An attendant's grip on a stair chair has a hollow stem, 27 mm across with an 18 mm bore chamfered by 0.5 mm, that slides over a solid spindle of 7075 aluminium and has to stop exactly 68 mm from the elbow's axis. Up to 67 mm from the axis the spindle's seat measures 18.04 mm, with no shoulder from 29 mm on, and pushes of 500 N along the stem must not shift the stop. Crews handle it in the rain; 400 a year.

A separate ring, pressed on, leaves the spindle a plain shank to turn, and needs only a small offcut of bar.

The bore is reamed to 18.00 mm, which leaves 0.04 mm of interference. With a 24 mm outside that presses at about 33 MPa. Over 15 mm of seat and at a friction of 0.15, the ring holds 33 × 848 × 0.15 = 4 kN, eight times the push. The hoop stress is about 120 MPa, which 6061 stands.

The ring is 16 mm long, from 52 to 68 mm. Its end face meets the stem on a band 1.5 mm wide, which 500 N loads by only 5 MPa. Both outer edges have 1 mm chamfers, because hands pass over them. A groove 2 mm wide and 0.8 mm deep runs round the middle. Bare 6061 stands the rain.

CAD program (build123d, mm):

```python
"""Stem collar. The shoulder on which the stem stands. z = 0 is its end toward the elbow, 52 mm from the elbow's axis; the stem stands on the other end."""

import math
from build123d import *

SHANK_D = 18
COLLAR_SPAN = (52, 68)
COLLAR_D = 24
COLLAR_GROOVE = (2, 0.8)
THIN_RING = 5


def rounded_path(corners, closed=True):
    """Lines through corners (x, y, radius), each corner rounded."""
    points, stops = [Vector(c[0], c[1]) for c in corners], []
    for k, (p, corner) in enumerate(zip(points, corners)):
        r = corner[2] if len(corner) > 2 and (closed or 0 < k < len(points) - 1) else 0
        if not r:
            stops.append([p])
            continue
        a, b = (points[k - 1] - p).normalized(), (points[(k + 1) % len(points)] - p).normalized()
        half = math.acos(a.dot(b)) / 2
        stops.append([p + a * (r / math.tan(half)), p + (a + b).normalized() * (r / math.sin(half) - r), p + b * (r / math.tan(half))])
    edges = []
    for here, after in zip(stops, stops[1:] + stops[:1] * closed):
        edges += [Edge.make_three_point_arc(*here)] if len(here) == 3 else []
        edges += [Edge.make_line(here[-1], after[0])] if (after[0] - here[-1]).length > 1e-6 else []
    return Wire(edges)


def outline(corners):
    face = Face(rounded_path(corners))
    return face if face.normal_at().Z > 0 else -face


def half_section(corners):
    """The (r, z) profile of a round piece, to be revolved about z."""
    return Plane.XZ * outline(corners)


def make_ring(d, bore, length, edge=0.3):
    back = [(d / 2, 0)] if length < THIN_RING else [(d / 2 - edge, 0), (d / 2, edge)]
    with BuildPart() as ring:
        revolve(half_section([(bore / 2, 0), *back, (d / 2, length - edge), (d / 2 - edge, length), (bore / 2, length)]), Axis.Z)
    return ring.part


def annulus(r0, r1, z0, z1):
    return Solid.revolve(half_section([(r0, z0), (r1, z0), (r1, z1), (r0, z1)]), 360, Axis.Z)


length, (wide, deep) = COLLAR_SPAN[1] - COLLAR_SPAN[0], COLLAR_GROOVE
with BuildPart() as collar:
    add(make_ring(COLLAR_D, SHANK_D, length, 1))
    add(annulus(COLLAR_D / 2 - deep, COLLAR_D, (length - wide) / 2, (length + wide) / 2), mode=Mode.SUBTRACT)

result = collar.part
```
